An air cylinder stands on two equal feet, one at each end. Take the floor as z = 0 and the foot's back, which faces the cylinder, as x = 0.

- Two M10 studs come out of the cylinder at z = 18, 32 mm either side of the centre line. The foot is clamped on them between nuts 17 across flats, with a spring washer under the outer one.
- The studs end 13.5 mm out from x = 0.
- A round nose, 40 mm across and centred at z = 50, passes over the foot.
- Two M10 floor bolts: 33.5 mm out from x = 0 and 59 mm apart.
- Load on each foot: 1,560 N along the cylinder, either way, and about 300 N up or down.
- Width up to 95 mm.
- Indoor machines; 20,000 a year.

Two faces at right angles, with holes in both, make a bent plate. At 20,000 a year a progressive die pierces, notches, bends and cuts it off. S355 in a cold-forming grade takes the bend and is strong enough at 3.2 mm. Zinc plating follows.

The foot is 85 mm wide. The upright is 34 high, enough to surround the stud holes, and a 41 mm round notch in its top edge clears the nose by 0.5 mm. The toe is 49.5 long, 16 mm past the bolts' centres.

The inner bend radius is 3 mm, about one thickness. The bend ends 6.2 mm above the floor and the stud holes start at 12.7, so bending does not pull them oval. Holes of 10.5 mm for the studs and 11.5 for the floor bolts leave room to align the cylinder.

I estimate 160 MPa beside the nuts, under half of yield. A load test must confirm it.

The model, in OpenSCAD:

```openscad
// Foot. Its back lies on x = 0, its sole on z = 0 and points to -x.

$fn = 96;

AXIS_H = 50;
COVER_W = 85;
TIE_PITCH = 64;

FOOT_T = 3.2;
FOOT_L = 49.5;
FOOT_H = 34;
FOOT_BEND_R = 3;
FOOT_NOTCH_D = 41;
FOOT_TIE_HOLE = 10.5;

// for M10 floor bolts, 516 apart along the cylinder
BOLT_HOLE = 11.5;
BOLT_PITCH = 59;
BOLT_AT = 33.5;

eps = 0.01;

// points of an arc about c, from angle a0 to a1
function arc(c, r, a0, a1, n = $fn / 4) =
    [for (i = [0 : n]) let (a = a0 + (a1 - a0) * i / n) c + r * [cos(a), sin(a)]];

module section() {
    bend = [-FOOT_T - FOOT_BEND_R, FOOT_T + FOOT_BEND_R];
    polygon(concat(
        arc(bend, FOOT_BEND_R + FOOT_T, -90, 0),
        [[0, FOOT_H], [-FOOT_T, FOOT_H]],
        arc(bend, FOOT_BEND_R, 0, -90),
        [[-FOOT_L, FOOT_T], [-FOOT_L, 0]]
    ));
}

module foot() {
    difference() {
        rotate([90, 0, 0])
            linear_extrude(COVER_W, center = true)
                section();

        for (y = [-1, 1] * BOLT_PITCH / 2)
            translate([-BOLT_AT, y, -eps])
                cylinder(d = BOLT_HOLE, h = FOOT_T + 2 * eps);

        translate([-FOOT_T - eps, 0, AXIS_H])
            rotate([90, 0, 90])
                linear_extrude(FOOT_T + 2 * eps) {
                    circle(d = FOOT_NOTCH_D);  // clears the nose
                    for (y = [-1, 1] * TIE_PITCH / 2)
                        translate([y, -TIE_PITCH / 2])
                            circle(d = FOOT_TIE_HOLE);
                }
    }
}

foot();
```
